The luffing cylinder of the crane model pushes the boom up through this bracket under the boom's base tube. Datum is the boom pivot: z along the boom, x toward its top, y across.

The tube's belly is a half round of 11 mm radius about x −9, and its wall is 1.2 mm. It has two 2.55 mm holes at z 147, 3.2 mm each side. Another tube slides 0.2 mm inside that wall, so nothing may stand through.

The cylinder's rod is 4.7 mm thick. Its eye takes a 2 mm cross pin, 10 mm long, at x −25.5, z 136, and the rod ends 3 mm beyond the pin. It swings up to 10 degrees away from the boom. The barrel comes as far as z 126.

The worst push is 70 N along the boom. Painted like the boom; 3,000 a year.

The 70 N runs along the tube, where glue alone would be loaded in shear for years. So two 2.5 mm studs enter the tube's holes and take the thrust: 70 / (2 × 4.9 mm²) = 7 MPa. They end about 0.15 mm short of the tube's inner face, clear of the sliding section.

The pin is 5.5 mm below the belly, so the push also tries to tilt the bracket, with 385 N·mm. A saddle 27 mm long, about 1 mm thick and bonded round the belly spreads that to some 14 N at its ends.

Two cheeks stand 4.9 mm apart at their root, 0.1 mm a side clear of the rod, and the pin is pressed through both. A 1.6 mm cross rib just beyond the rod's end ties them together. Saddle, cheeks and studs all draw along x, so it is a zinc die casting. Only the pin hole is drilled and reamed.

The part in CadQuery (millimetres):

```python
"""Cylinder bracket."""

import cadquery as cq

DRAFT, GLUE = 1, 0.1
SIDES = (-1, 1)
BOOM_R, BOOM_BELLY, BASE_WALL = 11, -20, 1.2
EYE = (-25.5, 136)
ROD_D = 4.7
BRACKET_STUD = (3.2, 147)
BRACKET_STUD_D = 2.5

BELLY_X = BOOM_BELLY + BOOM_R
TIGHT = 0.02


def belly(grow, start, end):
    """A cylinder along the round belly of the boom, from z start to end."""
    return cq.Workplane("XY", origin=(BELLY_X, 0, start)).circle(BOOM_R + grow).extrude(end - start)


RIB_X = -15.5

x, z = EYE

# drafted ears, trimmed to their side outline
ear_in, ear_out = ROD_D / 2 + 0.1, 5
ears = (
    cq.Workplane(cq.Plane(origin=(BELLY_X - 8, 0, 0), xDir=(0, -1, 0), normal=(-1, 0, 0)))
    .pushPoints([(s * (ear_in + ear_out) / 2, z + 8.5) for s in SIDES])
    .rect(ear_out - ear_in, 27)
    .extrude(BELLY_X - 8 - (x - 4), taper=DRAFT)
)
side = (
    cq.Workplane("XZ")
    .polyline([(-10, z - 5), (x - 3.2, z - 3.8), (x - 3.2, z + 2.5), (BOOM_BELLY, z + 22), (-10, z + 22)])
    .close()
    .extrude(9, both=True)
    .edges("|Y").edges("<X").edges("<Z").fillet(3)
    .edges("|Y").edges("<X").edges(">Z").fillet(4)
)
ears = ears.intersect(side)

# saddle around the belly
saddle = (
    cq.Workplane("YZ", origin=(-30, 0, 0))
    .polyline([(-8, z - 5), (8, z - 5), (8, z + 8), (5, z + 22), (-5, z + 22), (-8, z + 8)])
    .close()
    .extrude(BELLY_X + 30)
    .intersect(belly(1.1, z - 5, z + 22))
)

# cross rib
rib = (
    cq.Workplane("XY", origin=(0, 0, z + 4))
    .polyline([(RIB_X, -9.8), (RIB_X - 1.5, -9.8), (x + 1, -4), (x + 1, 4), (RIB_X - 1.5, 9.8), (RIB_X, 9.8)])
    .close()
    .extrude(1.6)
)

# these studs place the bracket and take the cylinder's thrust
studs = (
    cq.Workplane("YZ", origin=(BOOM_BELLY - 0.1, 0, 0))
    .pushPoints([(s * BRACKET_STUD[0], BRACKET_STUD[1]) for s in SIDES])
    .circle(BRACKET_STUD_D / 2)
    .extrude(3.1)
    .cut(belly(0.15 - BASE_WALL, z, z + 22))
)

# reamed hole for the pin
eye = cq.Workplane("XZ").moveTo(x, z).circle((2 - TIGHT) / 2).extrude(6, both=True)

result = (
    ears.union(saddle)
    .union(rib)
    .cut(belly(GLUE, z - 6, z + 23))
    .union(studs)
    .cut(eye)
)
```
